Two of these cross members, 200 a year, run under a palletizing cell and hold the guides that pallets slide along. Taking the member's own middle on the cell's flat underside as datum, 54 mm above the floor, each is held up by four M8 screws at ±100 mm across the cell and ±80 mm along it, and at each end it is welded to an upright plate, 250 mm wide and 46 mm high, whose inner face is 332 mm from the middle. A pallet may push a guide with 500 N in any level direction, up to 80 mm above the underside, and the floor is swept and wiped damp.

The push bends the member with 500 N × 0.08 m = 40 N m, between the screws at 100 mm and the end at 332. A flat 4 mm strip would give about 4 mm there, and the guide would wander. Folding both long edges down raises the second moment from 1,333 to about 184,000 mm⁴, and the movement all but disappears.

So it is a channel, 664 mm long, 250 wide and 46 high, laser-cut and bent from 4 mm stainless 304 with 5 mm inside radii. Stainless needs no coat that sweeping and pallets would chip. The flanges end 8 mm above the floor, which leaves room for unevenness. The flat web lies against the cell's underside and has four 9 mm holes. The square ends meet the plates over the full section, so the weld can follow web and flanges.

The model, in build123d:

```python
"""Outrigger. x runs across the cell and y along it, from the member's middle; z = 0 is the floor, so the cell's underside lies at z = 54."""

import math
from collections import namedtuple
from build123d import *

G_EIGHTH = 9.73  # ISO 228 G1/8
PITCH = {2: 0.4, 2.5: 0.45, 3: 0.5, 4: 0.7, 5: 0.8, 6: 1, 8: 1.25, G_EIGHTH: 0.907, 10: 1.5, 12: 1, 16: 1.5, 20: 1.5}  # M12 to M20 are fine threads
CLEAR = {2: 2.4, 2.5: 2.9, 3: 3.4, 4: 4.5, 5: 5.5, 6: 6.6, 8: 9, 10: 11}
Holes = namedtuple("Holes", "plane spots d depth thread head sunk reamed blind", defaults=(0, None, 0, False, False))
Sheet = namedtuple("Sheet", "plane points thick radius length")


def four(x, y):
    return [(-x, -y), (x, -y), (x, y), (-x, y)]


def both(*values):
    return sorted({s * v for v in values for s in (-1, 1)})


def tapped_through(plane, spots, m, depth):
    return Holes(plane, spots, m, depth, depth)


HALF_LENGTH = 705
PANEL = 2
DECK_Z = 750
DECK_THICK = 20
DECK_TOP = DECK_Z + DECK_THICK
FRAME_Z = 54
WINDOW_SCREWS = [(x, 405) for x in both(126)]
STATUS_Z = 405
STATUS_DEEP = 36
STATUS_SPOTS = [(0, -38), (0, 38)]
SCANNER = (100, 104, 96)
SCANNER_Z = 40
SCANNER_SPOTS = [(x, z) for x in both(32) for z in (90, 120)]
SCANNER_FEET = [(x, 0) for x in both(30)]
OUTRIGGER = (250, 46)
OUTRIGGER_SCREWS = four(100, 80)
END_THICK = 8
GUIDE_X = 344
GUIDE_HIGH = 135
GUIDE_THICK = 4
FLARE, FLARE_ANGLE, FLARE_THICK = (30, 190), 30, 6
SCREEN = (390, 258, 40)
SCREEN_LEAN = 26
SCREEN_AT = (-610, 818)
VESA = four(50, 50)  # VESA 100
FOOT_PLATE, FOOT_PLATE_Y, STAND_WIDE, STAND_SCREWS = (330, 200, 20), -420, 150, [(x, y) for x in both(50) for y in (-440, -400)]
BRACKET_THICK, HEAVY_BRACKET = 3, 5  # screen and scanner stand on the heavy ones, which bear a lean and a kick
NAME_PLATE, NAME_Y, NAME_LEAN, CONSOLE_Y, CONSOLE_SCREWS = (244, 84), -688, 18, -615, [(x, -630) for x in both(90)]
BAR_SLOPE, BAR_Y, BAR_HALF, BAR_DEEP = 40, -719, 190, 86
BUTTON_X = -46.5
STOP_BOX_X = 143
BOX_Y = -44
PENDANT_AT = (96, DECK_TOP + 1.2)
CRADLE_SCREWS = [(-45, y) for y in both(70)]


def hole_profile(h):
    r, core = h.d / 2, (h.d - PITCH[h.d]) / 2 if h.thread else 0
    mouth = [(h.head[0] / 2, 1), (h.head[0] / 2, -h.head[1]), (r, -h.head[1])] if h.head else [(h.sunk / 2 + 1, 1), (r, r - h.sunk / 2)] if h.sunk else [(r, 1)]
    if 0 < h.thread < h.depth:
        return [(0, 1), *mouth, (r, -h.thread), (core, -h.thread), (core, -h.depth), (0, -h.depth - 0.36 * core)]
    return [(0, 1), *mouth, (r, -h.depth), (0, -h.depth)]


def drill(*groups):
    for h in groups:
        tool = Solid.revolve(Plane.XZ * Face(Wire.make_polygon(hole_profile(h))), 360, Axis.Z)
        add([h.plane * Pos(x, y) * tool for x, y in h.spots], mode=Mode.SUBTRACT)


def fold(sheet):
    """Draws a bent sheet, with its inside radius at every bend."""
    points = [Vector(p) for p in sheet.points]
    ways = [(b - a).normalized() for a, b in zip(points, points[1:])]
    lefts = [Vector(-w.Y, w.X) for w in ways]
    far = [p + (a + b) * sheet.thick / (1 + a.dot(b)) for p, a, b in zip(points, lefts[:1] + lefts, lefts + lefts[-1:])]
    section = Face(Wire.make_polygon(points + far[::-1]))
    for near_corner, far_corner, a, b in zip(points[1:], far[1:], ways, ways[1:]):
        inside, outside = (far_corner, near_corner) if a.cross(b).Z > 0 else (near_corner, far_corner)
        section = section.fillet_2d(sheet.radius, [section.vertices().sort_by_distance(inside)[0]])
        section = section.fillet_2d(sheet.radius + sheet.thick, [section.vertices().sort_by_distance(outside)[0]])
    extrude(sheet.plane * section, sheet.length, dir=sheet.plane.z_dir)


def front(y):
    """The upright plane at y that looks to the front; its x is x and its y is up."""
    return Plane((0, y, 0), (1, 0, 0), (0, -1, 0))


def shifted(spots, places):
    return [(x, y + place) for place in places for x, y in spots]


FRONT = front(-HALF_LENGTH)


def across(half):
    """The plane whose x is y and whose y is up, from which a sheet runs across the cabinet."""
    return Plane((-half, 0, 0), (0, 1, 0), (1, 0, 0))


def sloped(start, length, angle):
    return start[0] + length * math.cos(math.radians(angle)), start[1] + length * math.sin(math.radians(angle))


def leaning(y, z, lean):
    """The plane through a level line that leans back from upright, and looks to the front."""
    return Plane(Pos(0, y, z) * Rot(90 - lean, 0, 0))


INSIDE_Y, STAND_Z, NAME_Z = PANEL - HALF_LENGTH, DECK_TOP + FOOT_PLATE[2], DECK_TOP + BRACKET_THICK
SCREEN_FACE, BAR = leaning(*SCREEN_AT, SCREEN_LEAN), leaning(BAR_Y, NAME_Z, 90 - BAR_SLOPE)
SCREEN_BACK = Plane(SCREEN_FACE.location * Pos(0, SCREEN[1] / 2, -SCREEN[2]))
STAND_KNEE = (SCREEN_BACK.origin.Y - (SCREEN_BACK.origin.Z - STAND_Z) * math.tan(math.radians(SCREEN_LEAN)), STAND_Z)
STATUS_BACK = front(INSIDE_Y + STATUS_DEEP)
SCANNER_SEAT = Plane((0, -HALF_LENGTH - 2 * HEAVY_BRACKET - SCANNER[1] / 2, SCANNER_Z))
CRADLE_RIDGE = sloped(PENDANT_AT, 160, 135)
BOX_SPOTS = {"buttons": [(BUTTON_X + x, BOX_Y) for x in both(120)], "stop": [(STOP_BOX_X + x, BOX_Y) for x in both(25)]}
Bracket = namedtuple("Bracket", "sheet cut drilled", defaults=((), ()))
BRACKETS = {
    "Status bracket": Bracket(Sheet(Plane.XY.offset(STATUS_Z - 65), [(-145, INSIDE_Y), (-100, INSIDE_Y), (-100, STATUS_BACK.origin.Y), (100, STATUS_BACK.origin.Y), (100, INSIDE_Y), (145, INSIDE_Y)], BRACKET_THICK, BRACKET_THICK, 130),
                              [Holes(front(INSIDE_Y), WINDOW_SCREWS, CLEAR[5], BRACKET_THICK)], [tapped_through(STATUS_BACK, shifted(STATUS_SPOTS, [STATUS_Z]), 3, BRACKET_THICK)]),
    "Scanner bracket": Bracket(Sheet(across(SCANNER[0] / 2), [(SCANNER_SEAT.origin.Y - SCANNER[1] / 2 + 8, SCANNER_Z - HEAVY_BRACKET), (-HALF_LENGTH, SCANNER_Z - HEAVY_BRACKET), (-HALF_LENGTH, SCANNER_Z + SCANNER[2])],
                                     HEAVY_BRACKET, HEAVY_BRACKET, SCANNER[0]),
                               [Holes(SCANNER_SEAT, SCANNER_FEET, CLEAR[5], HEAVY_BRACKET)], [tapped_through(FRONT.offset(HEAVY_BRACKET), SCANNER_SPOTS, 5, HEAVY_BRACKET)]),
    "Screen stand": Bracket(Sheet(across(STAND_WIDE / 2), [sloped(STAND_KNEE, 210, 90 - SCREEN_LEAN), STAND_KNEE, (FOOT_PLATE_Y + 40, STAND_Z)], HEAVY_BRACKET, HEAVY_BRACKET, STAND_WIDE),
                            [Holes(SCREEN_BACK, VESA, CLEAR[4] + 0.5, HEAVY_BRACKET), Holes(Plane.XY.offset(STAND_Z + HEAVY_BRACKET), STAND_SCREWS, CLEAR[6], HEAVY_BRACKET)]),
    "Name plate": Bracket(Sheet(across(NAME_PLATE[0] / 2), [sloped((NAME_Y, NAME_Z), NAME_PLATE[1], 90 - NAME_LEAN), (NAME_Y, NAME_Z), (CONSOLE_Y, NAME_Z)], BRACKET_THICK, BRACKET_THICK, NAME_PLATE[0]),
                          [Holes(Plane.XY.offset(NAME_Z + BRACKET_THICK), CONSOLE_SCREWS, CLEAR[6], BRACKET_THICK)]),
    "Button bracket": Bracket(Sheet(Plane((BAR_HALF, 0, 0), (0, -1, 0), (-1, 0, 0)), [sloped((-BAR_Y, NAME_Z), BAR_DEEP, -BAR_SLOPE), (-BAR_Y, NAME_Z), (-CONSOLE_Y, NAME_Z)], BRACKET_THICK, BRACKET_THICK, 2 * BAR_HALF),
                              [Holes(Plane.XY.offset(NAME_Z), CONSOLE_SCREWS, CLEAR[6], BRACKET_THICK), Holes(BAR, BOX_SPOTS["buttons"] + BOX_SPOTS["stop"], CLEAR[4], BRACKET_THICK)]),
    "Pendant cradle": Bracket(Sheet(front(100), [sloped(PENDANT_AT, 22, 45), PENDANT_AT, CRADLE_RIDGE, (CRADLE_RIDGE[0], DECK_TOP + PANEL), (-62, DECK_TOP + PANEL)], PANEL, PANEL, 200),
                              [Holes(Plane.XY.offset(DECK_TOP + PANEL), CRADLE_SCREWS, CLEAR[6], PANEL)]),
    "Outrigger": Bracket(Sheet(across(GUIDE_X - GUIDE_THICK - END_THICK), [(OUTRIGGER[0] / 2, FRAME_Z - OUTRIGGER[1]), (OUTRIGGER[0] / 2, FRAME_Z), (-OUTRIGGER[0] / 2, FRAME_Z), (-OUTRIGGER[0] / 2, FRAME_Z - OUTRIGGER[1])],
                               GUIDE_THICK, 5, 2 * (GUIDE_X - GUIDE_THICK - END_THICK)), [Holes(Plane.XY.offset(FRAME_Z), OUTRIGGER_SCREWS, CLEAR[8], GUIDE_THICK)]),
    "Flare": Bracket(Sheet(Plane.XY.offset(-GUIDE_HIGH / 2), [sloped((0, -FLARE[0]), FLARE[1], -90 - FLARE_ANGLE), (0, -FLARE[0]), (0, 0)], FLARE_THICK, FLARE_THICK, GUIDE_HIGH))}
bracket = BRACKETS["Outrigger"]

with BuildPart() as sheet:
    fold(bracket.sheet)
    drill(*bracket.cut, *bracket.drilled)

result = sheet.part
```
